When a line worker swings a pole-top fuse shut, its guide arm lands on a steel bar. This part holds that bar below the insulator's top insert. The datum is the insert's bolt, at the insert's upper face; x runs outward, z up.

- Seat: the insert is 24 mm wide and ends at x = 13. The bolt is 5/16 inch.
- Bar: 7.94 mm rod lying across, with its axis at x = 76, z = −79. It is fixed under the part and is straight for 13 mm, then curves outward at both ends.
- The arm lands at x = 80, between z = −86 and −46. Keep behind that plane.
- A contact leaf is clamped on top of the part. It slopes down to x = 62, z = −25, and must be free to sink 2 mm there.
- Closing thrust: 200 N on the bar, toward the insulator.
- 20,000 a year, for 30 years in rain.

The bar sits 79 mm below the seat and 76 mm out, so the part is a strap that steps down from one to the other. It is stamped from 4.76 mm S355, 32 mm wide, and galvanised after the bar is welded on.

The thrust bends the strap hardest where it leaves the insert: 200 N × 82 mm = 16.4 N m, on 121 mm³, is 135 MPa. S355 leaves a factor of 2.6 for a hard slam.

From the seat the strap first slopes down under the contact leaf, roughly parallel to it, so that the leaf can sink without touching. It then drops almost straight and turns outward into a flat toe. The toe lies on top of the bar and ends 3 mm short of the plane where the arm lands, so the arm meets the rod and not a sheared edge.

The inside radii are 7 mm, about one and a half thicknesses, which this steel needs to bend without cracking. The seat has an 8.7 mm bolt hole, and the steep leg a 7 mm hole.

The model, in CadQuery:

```python
"""Hook plate.

The origin is the middle of the insulator: the brief's datum lies at x = 57, z = 177.2 here.
"""

import cadquery as cq

BOLT_HOLE = 8.7
INSERT_Z = 164.5
INSERT_T = 12.7
BOLT_X = 57
INSERT_TOP = INSERT_Z + INSERT_T
PLATE_T = 4.76
HOOK_D = 7.94
HOOK_X = 133
HOOK_Z = 98
PLATE_W, TOE_Z = 32, HOOK_Z + (HOOK_D + PLATE_T) / 2 + 0.2
PLATE_PATH = [(42, INSERT_TOP + PLATE_T / 2), (76, INSERT_TOP + PLATE_T / 2, 7), (114, 148, 7), (118, TOE_Z, 7), (HOOK_X + 1, TOE_Z)]


def leg(path, k):
    """The mid-plane of a strap's k-th straight, from its first corner along x."""
    (x0, z0), (x1, z1) = path[k][:2], path[k + 1][:2]
    return cq.Plane((x0, 0, z0), (x1 - x0, 0, z1 - z0), (z0 - z1, 0, x1 - x0))


def strap(path, thick, width):
    """A strip bent along its path."""
    normals = [leg(path, k).zDir for k in range(len(path) - 1)]
    left, right = [], []
    for (x, z, *radius), a, b in zip(path, normals[:1] + normals, normals + normals[-1:]):
        mitre = (a + b) * (thick / 2 / (1 + a.dot(b)))
        turns_left = a.cross(b).y < 0
        left.append((x + mitre.x, z + mitre.z, *[r + thick * (not turns_left) for r in radius]))
        right.append((x - mitre.x, z - mitre.z, *[r + thick * turns_left for r in radius]))
    corners = right + left[::-1]
    body = cq.Workplane("XZ").polyline([c[:2] for c in corners]).close().extrude(width / 2, both=True)
    for x, z, radius in (c for c in corners if len(c) > 2):
        body = body.edges(cq.selectors.NearestToPointSelector((x, 0, z))).fillet(radius)
    return body


def drill(plane, x, d, reach=6):
    return cq.Workplane(plane).center(x, 0).circle(d / 2).extrude(reach, both=True)


result = (
    strap(PLATE_PATH, PLATE_T, PLATE_W)
    .cut(drill(leg(PLATE_PATH, 0), BOLT_X - PLATE_PATH[0][0], BOLT_HOLE))
    .cut(drill(leg(PLATE_PATH, 2), 25.5, 7))
)
```
